- Fixed half of the holder that grips an electric screwdriver by its nose; a separate clamp forms the other half.
- Datum: the screwdriver's axis.
- Nose 21 mm in diameter. The driver's wider shoulder rests on the holder's top face, and 27 mm of nose hangs below that face.
- A flat slide plate, 42 mm wide, stands 16 mm behind the axis. Two M3 x 10 countersunk screws come through its 5 mm thickness, 10 mm either side of centre.
- The clamp has ears 6 mm thick, and M4 x 16 screws 16.5 mm either side of the axis. Ears and saddle must stay 1 mm apart when the nose is gripped.
- The bit pushes the driver up with at most 48 N and twists it with 0.5 N m.
- Needed: 1,000 a year.

The block is a straight profile with holes from front and back, so it is milled from 6061 flat bar. It is 42 mm wide like the slide plate and 10 mm high, which leaves room for the M4 threads and takes little of the nose.

The half-round seat is 21 mm, the nose's own size. The front face stops 0.5 mm behind the axis; with the clamp stopping as far in front, the 1 mm gap stays open and the screws squeeze the nose instead of closing on metal. Friction holds both the upward 48 N and the twist, which is another 48 N round the nose at its 10.5 mm radius. At right angles the two make 68 N: at 0.15 that takes 450 N of grip, which two M4 give easily.

At its thinnest, behind the seat, 5.5 mm of metal remains. The M3 threads from the back are 6 mm deep and end well short of the seat. The M4 threads are 10.5 mm deep for the 9 mm that the screws reach.

CAD program (OpenSCAD, mm):

```openscad
// Saddle. The screwdriver's axis is upright at X = 0, Y = -75; the slide plate is on the +Y side, and the top face is at Z = -66.

$fn = 96;
eps = 0.01;

PLATE_Y = -33;
PLATE_THICK = 8;
PLATE_FRONT = PLATE_Y - PLATE_THICK;
CARRIAGE_HEIGHT = 13;
SLIDE_Y = PLATE_FRONT - CARRIAGE_HEIGHT;
SLIDE_THICK = 5;
SLIDE_HALF = 21;
DRIVER_Y = -75;
NOSE_R = 10.5;
CLAMP_Z = -76;
CLAMP_THICK = 10;
CLAMP_SCREW_X = 16.5;
CLAMP_GAP = 0.5;
SADDLE_SCREW_X = 10;

// A blind tapped hole, down from the origin; the tap drill goes three pitches deeper.
module tap(d, pitch, depth) {
    r = d / 2;
    core = (d - pitch) / 2;
    drill_depth = depth + 3 * pitch;
    rotate_extrude()
        polygon([
            [0, eps], [r, eps], [r, -depth],
            [core, -depth], [core, -drill_depth],
            [0, -drill_depth - 0.6 * core]
        ]);
}

module facing_front(x, y, z) {
    translate([x, y, z]) rotate([90, 0, 0]) children();
}

module facing_back(x, y, z) {
    translate([x, y, z]) rotate([-90, 0, 0]) children();
}

SLIDE_FRONT = SLIDE_Y - SLIDE_THICK;
CLAMP_MID = CLAMP_Z + CLAMP_THICK / 2;

module saddle_holes() {
    for (s = [-1, 1]) {
        // saddle screws, M3
        facing_back(s * SADDLE_SCREW_X, SLIDE_FRONT, CLAMP_MID)
            tap(3, 0.5, 6);
        // clamp screws, M4
        facing_front(s * CLAMP_SCREW_X, DRIVER_Y + CLAMP_GAP, CLAMP_MID)
            tap(4, 0.7, 10.5);
    }
}

module saddle_sketch() {
    difference() {
        translate([-SLIDE_HALF, DRIVER_Y + CLAMP_GAP])
            square([2 * SLIDE_HALF, SLIDE_FRONT - DRIVER_Y - CLAMP_GAP]);
        translate([0, DRIVER_Y])
            circle(NOSE_R);
    }
}

difference() {
    translate([0, 0, CLAMP_Z])
        linear_extrude(CLAMP_THICK)
            saddle_sketch();
    saddle_holes();
}
```
